People switch the planter off with a small key in a recess at the back, next to the charging socket. You are designing the piece the finger touches. Measure from the inner face of the panel, outward positive.

The panel is 1.2 mm thick with a 5.8 mm hole. Against its inner face lies a rubber diaphragm, 0.5 mm thick with a 5 mm bore, stuck down at its rim and free to move in the middle. Behind that, on the same axis, a switch plunger of 2 x 1.2 mm has its tip at −2.1 mm; it moves 0.2 mm at 1.6 N and springs back. The recess's upper lip is at about +7.7 mm, and a fingertip should not have to dig for the key. Tolerances must never hold the switch down. Wet fingers are likely. Yearly need: 60,000.

The key must reach from the switch out to the recess's lip, keep water out and stay in without a fastener. Silicone does this in one pressed piece: it grips the diaphragm and feels soft.

The stem is 5.4 mm in diameter, 0.2 mm clear of the hole all round, and stretches the diaphragm's 5 mm bore into a tight fit. Its face ends at +7.7 mm, level with the lip, with a 0.8 mm rounded edge. Behind the diaphragm a flange of 7.6 mm is wider than the hole and holds the cap in.

A nub 2.4 mm across points at the plunger and stops 0.3 mm short of it. That gap takes up tolerances, and the diaphragm holds the cap there. Full travel is then 0.5 mm. The flange's outer face is the mould's parting line.

The model, in build123d:

```python
"""Key cap. Z points outward from the flange's outer face, which lies 0.5 mm behind the panel's inner face."""

from build123d import *

PANEL_T = 1.2
KEY_D = 5.4
KEY_FLANGE_D = 7.6
KEY_FLANGE_T = 0.8
KEY_NUB = 0.5
KEY_PROUD = 6.5
KEY_SEAL_T = 0.5

with BuildPart() as cap:
    Cylinder(KEY_D / 2, KEY_SEAL_T + PANEL_T + KEY_PROUD, align=(Align.CENTER, Align.CENTER, Align.MIN))
    fillet(cap.edges().sort_by(Axis.Z)[-1], 0.8)
    Cylinder(KEY_FLANGE_D / 2, KEY_FLANGE_T, align=(Align.CENTER, Align.CENTER, Align.MAX))
    Cylinder(1.2, KEY_FLANGE_T + KEY_NUB, align=(Align.CENTER, Align.CENTER, Align.MAX))

result = cap.part
```
